Water for a fire robot's cannon turns a right angle at three places, and one pipe bend should serve all of them.
- Inlet and outlet meet stainless steel faces, at least 86 mm outside and 74 mm inside (70 at the nozzle), and must be joined permanently and tight.
- The outlet's axis is 58 mm above the inlet's face. The outlet's face is 68 mm from the inlet's axis.
- Flow up to 80 L/s, pressure up to 12 bar.
- At the worst of the three places the jet's reaction, 3.6 kN, acts parallel to the inlet's axis, 154 mm beside it.
- Fresh or dirty water, foam, frost when drained.
- 600 a year.

The two faces leave room for a centreline radius of 58 mm at most. A standard short-radius DN80 pipe elbow turns at 76 mm, so it doesn't fit, and I cast the bend instead. At 600 a year a sand pattern with one core pays, while a permanent die is hard to justify. Stainless 304 welds to its neighbours and stands water and foam.

I use the full 58 mm radius, the gentlest turn for water at 80 L/s / 4,301 mm² = 18.6 m/s. A 10 mm straight then brings the outlet to its face.

Bore and outside are 74 and 86 mm, so the bend overhangs none of its neighbours' outer edges, and the wall is 6 mm. Pressure asks little of it: 1.2 × 74 / 12 = 7.4 MPa in the straight, and 1.2 × (58² − 21²) / (21² − 15²) = 16 MPa on the inside of the bend, where the wall lies only 15 to 21 mm from the bend's centre. The jet bends the inlet with 3.6 kN × 154 mm, another 20 MPa. Both ends have a slight bevel for the weld, which also serves as draft.

The model, in CadQuery:

```python
"""Elbow."""

import math
import cadquery as cq

BORE, TUBE_D, ELBOW_R, ELBOW_RUN, WELD_BEVEL = 74, 86, 58, 68, 0.6


def pipe_end(origin, normal):
    """Bevels a cast pipe's end for the weld; the bevel is also its draft."""
    # the section's local y points out of the pipe
    return (
        cq.Workplane(cq.Plane(origin, (1, 0, 0), normal))
        .polyline([
            (BORE / 2, 0),
            (TUBE_D / 2 + 6, -2 * WELD_BEVEL),
            (TUBE_D / 2 + 6, 2),
            (BORE / 2, 2),
        ])
        .close()
        .revolve(360, (0, 0), (0, 1))
    )


def elbow_path():
    r = ELBOW_R
    return (
        cq.Workplane("YZ")
        .threePointArc((r - r * math.sqrt(0.5), r * math.sqrt(0.5)), (r, r))
        .lineTo(ELBOW_RUN, r)
    )


elbow = (
    cq.Workplane("XY")
    .circle(TUBE_D / 2)
    .circle(BORE / 2)
    .sweep(elbow_path())
    .cut(pipe_end((0, 0, 0), (0, 1, 0)))
    .cut(pipe_end((0, ELBOW_RUN, ELBOW_R), (0, 0, 1)))
)

result = elbow
```
